A totally enclosed motor is cooled by air that its own shaft must drive, at up to 1,500 rpm and equally well in both directions; we need 4,000 fans a year for it. The shaft's end is 14 mm round with a flat 5.5 mm from the axis; taking the step where this flat begins as zero, a circlip sits at 18 mm, and the motor's end shield has a boss of 21.5 mm radius that comes to 2 mm behind zero. A cowl surrounds the fan with an inside radius of 66.2 mm up to 16 mm, then slopes in to radius 50 mm at its end wall, 31 mm from zero, where air enters through 25 cm² of holes between radii 15 and 45 mm and has to leave backward, round the fan's edge, to the motor's fins.

Because the motor turns both ways, the seven blades are straight and radial. 

The blades stand on the grille side of a 112 mm disc. They throw the air outward, and the cowl turns it back past the disc. The ring left there is 10 mm wide, or 39 cm², so it doesn't throttle the 25 cm² intake. The blades rise to 23 mm, 8 mm short of the end wall, and their outer corners are cut off along the cowl's slope.

At 1,500 rpm the rim moves at 8.8 m/s. The stress is about 900 kg/m³ x (8.8 m/s)² = 0.07 N/mm², so moulded PP is almost unloaded. The disc is 2.2 mm thick and the blades 2 mm at the root, for even cooling. Blades, hub and bore have draft for a straight pull.

The bore's flat takes the torque without a key. The hub is 17.9 mm long, which leaves 0.1 mm to the circlip.

CAD program (FreeCAD, mm):

```python
"""Fan."""

import math

import FreeCAD as App
import Part
from FreeCAD import Vector

UP = Vector(0, 0, 1)
SHAFT_D = 14
FAN_START = 181
FAN_END = 199
FAN_FLAT = 5.5


def outline(points):
    """A face through the points (x, z)."""
    corners = [Vector(x, 0, z) for x, z in points]
    return Part.Face(Part.makePolygon(corners + corners[:1]))


def within(profile):
    """All between a profile and its axis: here the disc with its hub."""
    section = outline([(0, profile[0][1]), *profile, (0, profile[-1][1])])
    return section.revolve(Vector(), UP, 360)


def rib(at, long, wide, high, taper=1.5):
    """A rectangle raised from the point at its middle, with draft."""
    x, y = long / 2, wide / 2
    inset = high * math.tan(math.radians(taper))
    block = Part.makeWedge(-x, 0, -y, -y + inset, -x + inset,
                           x, high, y, y - inset, x - inset)
    return block.rotated(Vector(), Vector(1, 0, 0), 90).translated(at)


def shaft_section(z, grown=0):
    """The outline of the shaft with its flat, at a height."""
    radius = SHAFT_D / 2 + grown
    x = FAN_FLAT + grown
    y = math.sqrt(radius**2 - x**2)
    start, end = Vector(x, y, z), Vector(x, -y, z)
    arc = Part.Arc(start, Vector(-radius, 0, z), end).toShape()
    return Part.Wire([arc, Part.LineSegment(end, start).toShape()])


high = FAN_END - FAN_START - 0.1

# straight, to blow either way round
side = outline([(7, 0), (60, 0), (60, 9), (46, 23), (20, 23), (7, high - 3)])
blade = rib(Vector(31.5, 0, 1), 47, 2, 23, 0.8).common(
    side.translated(Vector(0, -2, 0)).extrude(Vector(0, 4, 0))
)

fan = within([(56, 0), (55.9, 2.2), (10, 2.2), (9.6, high)])
fan = fan.multiFuse([blade.rotated(Vector(), UP, i * 360 / 7) for i in range(7)])
fan = fan.removeSplitter()

grown = high * math.tan(math.radians(0.5))
bore = Part.makeLoft([shaft_section(0), shaft_section(high, grown)], True, True)
fan = fan.cut(bore)

result = fan
Part.show(result)
```
